The head of a pedal console holds a stop and a start button, and their contacts need closing off from below against dust and fingers. The datum is the middle of the desk's front edge, with y rearward along the sloping desk. Two pillars with M6 threads end 68 mm below the desk, at x = ±50 and y = 105. At that depth the space between the walls is 191 mm wide at y = −5.8 and narrows evenly to 123 mm at y = 210.8. Leads in a 6 mm sleeve rise along the rear wall at x = −20. Nothing loads the part but its own weight and an occasional knock, and service staff take it off to reach the wiring. Production is 60 a year.

Nothing here calls for stiffness or folded edges, so the cover is a flat blank, laser-cut from 1.5 mm DC01 and powder-coated. It weighs about 0.4 kg, and two M6 screws into the pillars carry it.

Its outline follows the console's tapering walls: 188 mm wide in front, 122 mm at the rear and 213 mm long. It stays 1 mm clear at the sides and nearly 2 mm at front and rear. That lets a welded console vary a little and the cover still drop out, and the gap is too narrow for a finger.

A notch, 12 mm wide and 12 mm deep, in the rear edge lets the sleeved leads pass, so the cover comes off without unplugging anything. Its inner corners are rounded to 4 mm to spare the sleeve. The screw holes are 6.6 mm, and the outer corners have a 2 mm radius.

CAD program (CadQuery, mm):

```python
"""Console cover. Parallel to the desk, 1 clear of the side walls; the leads pass a notch in its rear edge. Its upper face lies on z = 0, 68 below the desk's front edge, square to the desk."""

from math import cos, radians, tan
import cadquery as cq

SIDES = (1, -1)  # right end first
CLEAR = {3: 3.4, 4: 4.5, 5: 5.5, 6: 6.6, 8: 9, 10: 11, 12: 13.5, 16: 17.5, 20: 22}
SHEET = 1.5
CONSOLE_HALF = 145
CONSOLE_D = 220
CONSOLE_LEAN = 4
CONSOLE_TOE = 8.5
CONSOLE_T = 2.5
CONSOLE_BROW = 745
DESK_SLOPE = 7
DESK = cq.Location((0, 0, CONSOLE_BROW), (1, 0, 0), DESK_SLOPE)
HEAD_DEPTH = 68
PILLARS = [(x, 105) for x in (-50, 50)]
CONSOLE_LEAD_X = -20


def spot(place, x=0, y=0, z=0):
    """A point of a local frame, in the console's, which starts on the floor under the desk's front edge."""
    return (place * cq.Location((x, y, z))).toTuple()[0]


def console_half(y, z):
    """Half the clear width between the sides, which close in upward and rearward."""
    lean, toe = radians(CONSOLE_LEAN), radians(CONSOLE_TOE)
    return CONSOLE_HALF - y * tan(toe) - (z * tan(lean) + CONSOLE_T / 2 / cos(lean)) / cos(toe)


edges = [(console_half(*spot(DESK, 0, y, -HEAD_DEPTH)[1:]) - 1, y) for y in (-4, CONSOLE_D - 11)]

notch = (
    cq.Workplane("XY", origin=(CONSOLE_LEAD_X, edges[1][1], 0))
    .rect(12, 24)
    .extrude(-SHEET)
    .edges("|Z")
    .fillet(4)
)

result = (
    cq.Workplane("XY")
    .polyline([(s * x, y) for s in SIDES for x, y in edges[::s]])
    .close()
    .extrude(-SHEET)
    .edges("|Z")
    .fillet(2)
    .cut(notch)
    .faces(">Z")
    .workplane(origin=(0, 0, 0))
    .pushPoints(PILLARS)
    .hole(CLEAR[6])
)
```
